Above a rope beam, a 358 mm rope wheel turns between two supports, one on each side. This part is one support. Eight are needed a year, and each must fit left or right.

Heights count from the beam's top, distances along the beam from the wheel's axle:
- The supports' inner faces are 60 mm apart. Outside each lies 70 mm of flat beam top.
- The axle is a 25 mm measuring pin at 280 mm. It needs a close fit, in line with the other side.
- On one of the two supports, a plate beside the pin is held by two M8 screws: 9.9 mm toward the column and 29.7 mm below the axle, and 29.7 mm toward the column and 9.9 mm below.
- A 32 mm bar crosses both supports at 80 mm.
- A rope guard lands 100 mm from the axle, on the column's side.

The rope pulls the wheel with 20.8 kN, at 45° up and away from the column.

Each support takes half of the 20.8 kN: 7.35 kN along the beam and as much upward. At 280 mm height that bends its foot with 2.06 kN·m.

A 200 x 70 x 8 mm channel in S235, with its back to the wheel, bends in its strong direction: 14 MPa. Its 70 mm flanges match the beam's top, and their faces, 100 mm from the axle, receive the rope guard. The pin presses on the 8 mm web with 10.4 kN / (25 x 8) = 52 MPa.

It is sawn to 470 mm, drilled, and welded upright on the beam. The pin's hole is reamed only then, through both sides at once, so that welding can't pull it out of line. The M8 holes are mirrored, four in all, so that one part fits both sides.

CAD program (CadQuery, mm):

```python
"""Upright."""

import math
import cadquery as cq

LOW_BAR_D = 32
SHEAVE_R = 165
PIN_D = 25
PIN_KEEPER_SCREWS = (14, 28)
BEAM, BEAM_Z = (200, 70, 8), 3580
BEAM_TOP = BEAM_Z + BEAM[0] / 2
LOW_SHEAVE_Z, HIGH_SHEAVE_Z, UPRIGHT_L = 3560, 3630, 470
TOP_SHEAVE_Z = HIGH_SHEAVE_Z + 2 * SHEAVE_R
KEEPER_BAR_Z = (LOW_SHEAVE_Z + TOP_SHEAVE_Z) / 2
SIDES = (-1, 1)


def drill(places, d, depth):
    return cq.Workplane("XZ").pushPoints(places).circle(d / 2).extrude(-depth)


def channel(w, h, wall):
    return cq.Workplane("XY").polyline([(-w / 2, 0), (w / 2, 0), (w / 2, h), (w / 2 - wall, h), (w / 2 - wall, wall), (wall - w / 2, wall), (wall - w / 2, h), (-w / 2, h)]).close()


KEEPER_SCREWS = [(side * PIN_KEEPER_SCREWS[0], PIN_KEEPER_SCREWS[1]) for side in SIDES]


def keeper_screws(up):
    """Along the beam and up from a column sheave's axle; the keeper lies toward the column, and up (1) or down (-1)."""
    return [((x - y) / math.sqrt(2), up * (x + y) / math.sqrt(2)) for x, y in KEEPER_SCREWS]


result = (
    channel(*BEAM)
    .extrude(UPRIGHT_L)
    .cut(drill([(0, TOP_SHEAVE_Z - BEAM_TOP)], PIN_D, BEAM[2]))
    .cut(drill([(0, KEEPER_BAR_Z - BEAM_TOP)], LOW_BAR_D, BEAM[2]))
    .cut(drill([(side * s, TOP_SHEAVE_Z - BEAM_TOP + z) for s, z in keeper_screws(-1) for side in SIDES], 8, BEAM[2]))
)
```
